We need the last gear of a side brush drive, with the shaft that carries the brush. Everything is measured from the motor's face, along the output axis.

The gear meshes at 20.8 mm with a PA6 pinion: 12 teeth, module 0.8, 20 degrees, shift +0.3, face from 2.2 to 10. It must turn 3.33 times slower. On the pinion's axis a 32 mm wheel also turns, from 10 to 14. The case's floor, from 0 to 2, has an 8.2 mm hole. The cover starts at 15 and guides the shaft up to 29.5, in a bore that tapers from 8.6 to 8.3 mm.

The brush hub sits from 30.1 to 34 in a bore of 8.1 mm with flats 6.1 mm apart. A 2.9 × 9.5 mm screw holds it, with its head's seat at 36.

Torque is 0.04 N m, and 0.15 in a jam, at 150 rpm in grease. Make 300,000 a year.

Gear and shaft are one acetal moulding. Acetal slides well in plain plastic bores and wears little against PA6.

The ratio asks for 40 teeth, with a shift of −0.3 to match the pinion. A jam gives 0.15 N m / 16 mm = 9.4 N at the teeth, about 5 MPa over the 6.8 mm face. The rim stands on a 2.2 mm web, so it cools evenly and stays round.

The neighbouring 32 mm wheel passes 4.8 mm from this axis. The hub beside it is therefore 9.2 mm in diameter, which leaves 0.2 mm.

An 8 mm journal runs in the case's floor. Beyond the hub the shaft is 8.35 mm and tapers by 0.6 degrees like the cover's bore. It ends in two flats, 6 mm apart, for the brush.

A 4.8 mm core from the motor's end keeps the shaft's wall near 2 mm. It stops short of the screw's pilot hole, so 1.8 mm of solid keeps dirt from the brush from passing through the shaft to the motor's side. The grease is held only by the narrow gaps round the shaft, 0.1 mm in the case's floor and 0.13 mm in the cover.

CAD program (CadQuery, mm):

```python
"""Side gear."""

from math import acos, cos, degrees, radians, sin, tan
import cadquery as cq

THIN = 2
DRAFT = 1
FINE_DRAFT = 0.6
THIN_R = 1
BIG = (3.2, 2.3, 6)
SIDE_GEAR = (40, 0.8, -0.3)
BACKLASH = 0.15
CASE_DEEP = 15
LOW_LEVEL = (2.7, 9.5)
SHAFT_D = 8
SHAFT_FLATS = 6
SIDE_FACE = 41.5


def polar(r, angle):
    return r * cos(radians(angle)), r * sin(radians(angle))


def disc(d, z0, z1, draft=0):
    """A round prism from z0 up to z1; draft narrows it toward z1."""
    return cq.Workplane("XY", origin=(0, 0, z0)).circle(d / 2).extrude(z1 - z0, taper=draft)


def flats(z0, z1, draft):
    block = cq.Workplane("XY", origin=(0, 0, z0)).rect(SHAFT_FLATS, 20).extrude(z1 - z0, taper=draft)
    return disc(SHAFT_D, z0, z1, draft).intersect(block)


def teeth(gear, z0, z1):
    """An involute spur gear at 20 degrees, with a tooth on +x."""
    count, module, shift = gear
    pitch, angle = count * module / 2, radians(20)
    base, tip, root = pitch * cos(angle), pitch + module * (1 + shift), pitch - module * (1.25 - shift)
    involute = lambda a: tan(a) - a
    at_pitch = (radians(90) + 2 * shift * tan(angle) - BACKLASH / 2) / count
    half = lambda r: degrees(at_pitch + involute(angle) - involute(acos(base / r)))
    middle = (base + tip) / 2
    outline = cq.Workplane("XY", origin=(0, 0, z0)).moveTo(*polar(root, -half(base)))
    for k in range(count):
        mid = 360 * k / count
        if k:
            outline = outline.lineTo(*polar(root, mid - half(base)))
        outline = (
            outline.lineTo(*polar(base, mid - half(base)))
            .threePointArc(polar(middle, mid - half(middle)), polar(tip, mid - half(tip)))
            .lineTo(*polar(tip, mid + half(tip)))
            .threePointArc(polar(middle, mid + half(middle)), polar(base, mid + half(base)))
            .lineTo(*polar(root, mid + half(base)))
        )
    return outline.close().extrude(z1 - z0)


def tip_radius(gear):
    return gear[1] * (gear[0] / 2 + 1 + gear[2])


def dish(inner, outer, face, floor, draft, r):
    """A ring that narrows from face to floor, with its edges at the floor rounded."""
    inset = abs(floor - face) * tan(radians(draft))
    return (
        cq.Workplane("XZ")
        .polyline([(inner, face), (outer, face), (outer - inset, floor), (inner + inset, floor)])
        .close()
        .revolve(360, (0, 0), (0, 1))
        .faces(">Z" if floor > face else "<Z")
        .edges()
        .fillet(r)
    )


def dished(gear, z0, z1, hub, web, r):
    """A toothed rim on a web; r rounds the corners of a deep dish."""
    body = teeth(gear, z0, z1)
    outer = tip_radius(gear) - 2.25 * gear[1] - 1.8
    for face, floor in ((z0, (z0 + z1 - web) / 2), (z1, (z0 + z1 + web) / 2)):
        body = body.cut(dish(hub / 2, outer, face, floor, 3, r))
    return body


SIDE_SHAFT_END = SIDE_FACE - 7.5

result = (
    dished(SIDE_GEAR, *LOW_LEVEL, 10, 2.2, THIN_R)
    .union(disc(10, THIN + 0.2, LOW_LEVEL[0]))
    .union(disc(SHAFT_D, 0.2, THIN + 0.2))
    .union(disc(9.2, LOW_LEVEL[1], CASE_DEEP - 0.2, FINE_DRAFT))
    .union(disc(SHAFT_D + 0.35, CASE_DEEP - 0.2, SIDE_SHAFT_END - 4, FINE_DRAFT))
    .union(flats(SIDE_SHAFT_END - 4, SIDE_SHAFT_END - 0.1, FINE_DRAFT))
    .cut(disc(4.8, 0.2, SIDE_SHAFT_END - 10.2, DRAFT))
    .cut(disc(BIG[1], SIDE_SHAFT_END - 8.4, SIDE_SHAFT_END))
)
```
